A turbomolecular pump exhausts sideways into the customer's backing pump. This part is the connection between the pump's body and the backing hose. Distances are measured inward from its outer face.
- Outer face: a KF25 flange to ISO 2861, closed with a standard clamp and centring ring.
- Pump body: a flat 19.5 mm in. From there a 24 mm bore runs 6 mm deep, followed by an M22 × 1 thread for 9 mm and a clear 21 mm passage.
- Seal to the body: an O-ring 21.5 × 1.5 mm, in the 24 mm bore.
- Gas at about 0.1 mbar passes through, so the way should be wide.
- It must not turn or loosen when the hose is fitted, knocked or removed.
- No paint or zinc plating inside.
- Expect to make 600 a year.

The stub needs a hard, clean KF25 face that survives repeated clamping, and bare 304L gives that. It is turned from bar and threaded.

The flange has the standard 40 mm rim, 26.2 mm recess and 15° back. Behind it 14 mm of round tube leaves room for the clamp.

With a round flange and tube there is nowhere outside for a spanner. A 17 mm hexagon is therefore broached in the bore, 13 mm deep from the face, with a 20 mm relief behind it for the chips. The stub is tightened to 30 N m and locked with vacuum epoxy. That pulls its shoulder down with 30 / (0.2 × 0.022) = 6.8 kN. The weakest section, the thread relief between 20.6 and 17.5 mm, then carries 6800 / 93 = 73 MPa.

The O-ring's groove is 21.7 mm in diameter and 2 mm wide. In the 24 mm bore it squeezes the cord by 23%, however far the thread is turned. The bore is 17.5 mm.

The part in FreeCAD (millimetres):

```python
"""Foreline stub."""

import FreeCAD as App
import Part
from FreeCAD import Vector
from math import cos, radians, sin, tan

SLIP = 0.06
THIN_GLAND = 1.15
RELIEF_W = 2
RELIEF = 1.4
FLAT_R = 66.5
KF25 = (40, 26.2, 24, 17.5)
KF_RIM = 3
KF_RECESS_H = 2.5
KF_SLOPE = tan(radians(15))
FORE_R = 86
FORE_LAND = 6
FORE_THREAD = 22
FORE_THREAD_L = 9
KEY_AF, KEY_DEPTH, KEY_RELIEF = 17, 13, 20  # hexagon in the bore: the stub is tightened to 30 N m and locked with vacuum epoxy
FORE_GLAND_D, FORE_GLAND_W = KF25[2] - 2 * THIN_GLAND, 2


def kf_flange(outer, recess, tube, bore):
    """Half section of a KF flange that faces +z at z = 0."""
    back = KF_RIM + KF_SLOPE * (outer - tube + SLIP) / 2
    return [
        (tube - SLIP, -back),
        (outer, -KF_RIM),
        (outer, 0),
        (recess, 0),
        (recess, -KF_RECESS_H),
        (bore, -KF_RECESS_H),
    ]


_, _, tube, bore = KF25
shoulder = FLAT_R - FORE_LAND - FORE_R
gland = shoulder + (FORE_LAND - FORE_GLAND_W) / 2

# (diameter, height) corners, anticlockwise
half = [
    (bore, shoulder - FORE_THREAD_L),
    (FORE_THREAD - RELIEF, shoulder - FORE_THREAD_L),
    (FORE_THREAD, shoulder - FORE_THREAD_L + RELIEF / 2),
    (FORE_THREAD, shoulder - RELIEF_W),
    (FORE_THREAD - RELIEF, shoulder - RELIEF_W),
    (FORE_THREAD - RELIEF, shoulder),
    (tube - SLIP, shoulder),
    (tube - SLIP, gland),
    (FORE_GLAND_D, gland),
    (FORE_GLAND_D, gland + FORE_GLAND_W),
    (tube - SLIP, gland + FORE_GLAND_W),
    *kf_flange(*KF25),
    (bore, -KEY_DEPTH),
    (KEY_RELIEF, -KEY_DEPTH),  # room for the broach's chips
    (KEY_RELIEF, -KEY_DEPTH - RELIEF_W),
    (bore, -KEY_DEPTH - RELIEF_W),
]
points = [Vector(d / 2, 0, z) for d, z in half]
profile = Part.Face(Part.makePolygon(points + points[:1]))
stub = profile.revolve(Vector(0, 0, 0), Vector(0, 0, 1), 360)

key_r = KEY_AF / 2 / cos(radians(30))
corners = [Vector(key_r * cos(radians(60 * i)), key_r * sin(radians(60 * i)), 0) for i in range(6)]
key = Part.Face(Part.makePolygon(corners + corners[:1])).extrude(Vector(0, 0, -KEY_DEPTH))

result = stub.cut(key)
Part.show(result)
```
